Most of the electrics of a small tracked vehicle are mounted on the bench on this carrier and lowered flat through a 316 × 696 mm roof opening onto three cross members, at 0, 310 and 580 mm from the front one, with M6 threads 104 mm either side of the middle on the first and last. It carries a 12 kg battery, 220 mm wide and 350 long, centred at 280 mm, cushioned by 6 mm rubber on both sides and held down by a lengthwise strap with two M5 screws beyond each end, and a motor driver of 190 × 130 mm that must lose its heat downward, besides a contactor, fuses, a radio receiver and a control board. Cable ducts leave 250 mm of width, shocks reach 3 g, and 60 are built a year.

The driver's heat and the lift through the roof both favour aluminium. I use 2 mm 5052-H32, which folds without cracking, laser cut with every hole in place.

The tray is 688 mm long and drops through the opening with 4 mm at each end. Both long edges are folded up 22 mm. Between these lips it is 232 mm wide: the battery and its two rubber strips fill that exactly, so the lips stop it sideways. Outside it is 236 mm, clear of the ducts by 7 mm a side.

The lips also make it a channel. With the battery's 350 N at the middle of the 310 mm span, the stress is about 27 000 / 570 = 48 MPa.

Nobody can reach under the tray once it is in, so twelve 6.4 mm holes take clinch nuts and four of 4.2 mm take the board's standoffs. Four 6.6 mm holes take the M6 screws.

The model, in build123d:

```python
"""Tray. y runs toward the tail from the vehicle's nose, so the front cross member is at y = 470."""

from math import radians, tan
from build123d import *

member_y = (470, 780, 1050)
CLEAR = {3: 3.4, 4: 4.5, 5: 5.5, 6: 6.6, 8: 9, 10: 11}
tray_x, tray_y, tray_t, tray_lip = 118, (406, 1094), 2, 22
tray_screws = [(s * 104, y) for y in (member_y[0], member_y[2]) for s in (1, -1)]
battery_size, battery_y = (220, 350, 150), 750
strap_t = 2
strap_half = battery_size[1] / 2 + 1 + strap_t
strap_screws = [(x, battery_y + s * (strap_half + 17)) for s in (1, -1) for x in (17, -17)]
driver_y = 474
driver_screws = [(s * 88, driver_y + e * 45) for s in (1, -1) for e in (1, -1)]
contactor_at, contactor_holes = (60, 998), 60
block_at = (98, 990)
block_holes = 64
switchgear_screws = [*((contactor_at[0], contactor_at[1] + s * contactor_holes / 2) for s in (1, -1)),
                     *((block_at[0], block_at[1] + s * block_holes / 2) for s in (1, -1))]
board_at = (-48, 998)
board_holes = (110, 62)
board_screws = [(board_at[0] + s * board_holes[0] / 2, board_at[1] + e * board_holes[1] / 2) for s in (1, -1) for e in (1, -1)]
FAR = 3000


def outline(points):
    """A polygon where its points are, facing up."""
    area = sum(a[0] * b[1] - b[0] * a[1] for a, b in zip(points, points[1:] + points[:1]))
    return Face(Wire.make_polygon(points if area > 0 else points[::-1]))


def panels(development, creases, thickness, radius):
    """The flat panels of a sheet piece, and for each bend its two tangent lines and its ends.
    The development is drawn sharp along the underside; creases are (x, angle), up positive."""
    backs = [(radius + thickness * (angle > 0)) * tan(radians(abs(angle) / 2)) for _, angle in creases]
    cuts = [-FAR, *(x + s * back for (x, _), back in zip(creases, backs) for s in (-1, 1)), FAR]
    flats = [(development & outline([(a, -FAR), (b, -FAR), (b, FAR), (a, FAR)])).faces()[0] for a, b in zip(cuts[::2], cuts[1::2])]
    bends = []
    for k, lines in enumerate(zip(cuts[1::2], cuts[2::2])):
        ends = [[v.Y for v in flat.vertices() if abs(v.X - x) < 1e-4] for flat, x in zip(flats[k:], lines)]
        bends.append((*lines, max(map(min, ends)), min(map(max, ends))))
    return flats, bends


def folded(development, creases, thickness, radius):
    """Folds a development."""
    flats, bends = panels(development, creases, thickness, radius)
    base = sum(x < 0 for x, _ in creases)
    with BuildPart() as part:
        extrude(flats[base], amount=thickness, dir=(0, 0, 1))
        for way, numbers in ((1, range(base, len(creases))), (-1, range(base - 1, -1, -1))):
            place = Location()
            for k in numbers:
                (x, angle), (left, right, y0, y1) = creases[k], bends[k]
                start = left if way > 0 else right
                section = Face(Wire.make_polygon([(start, y0, 0), (start, y1, 0), (start, y1, thickness), (start, y0, thickness)]))
                hinge = Axis((start, 0, radius + thickness if angle > 0 else -radius), (0, -way * angle, 0))
                add(place * Solid.revolve(section, abs(angle), hinge))
                place = place * Pos(x, 0, 0) * Rot(0, -way * angle, 0) * Pos(-x, 0, 0)
                add(place * Solid.extrude(flats[k + (way > 0)], (0, 0, thickness)))
    return part.part


def holes(places, d):
    with Locations(*places):
        Circle(d / 2, mode=Mode.SUBTRACT)


def tray_sheet():
    with BuildSketch() as development:
        with Locations((0, sum(tray_y) / 2)):
            RectangleRounded(2 * (tray_x + tray_lip), tray_y[1] - tray_y[0], 5)
        holes(tray_screws, CLEAR[6])
        holes([*strap_screws, *driver_screws, *switchgear_screws], 6.4)
        holes(board_screws, 4.2)
    return development.sketch, [(-tray_x, 90), (tray_x, 90)], tray_t, tray_t


result = folded(*tray_sheet())
```
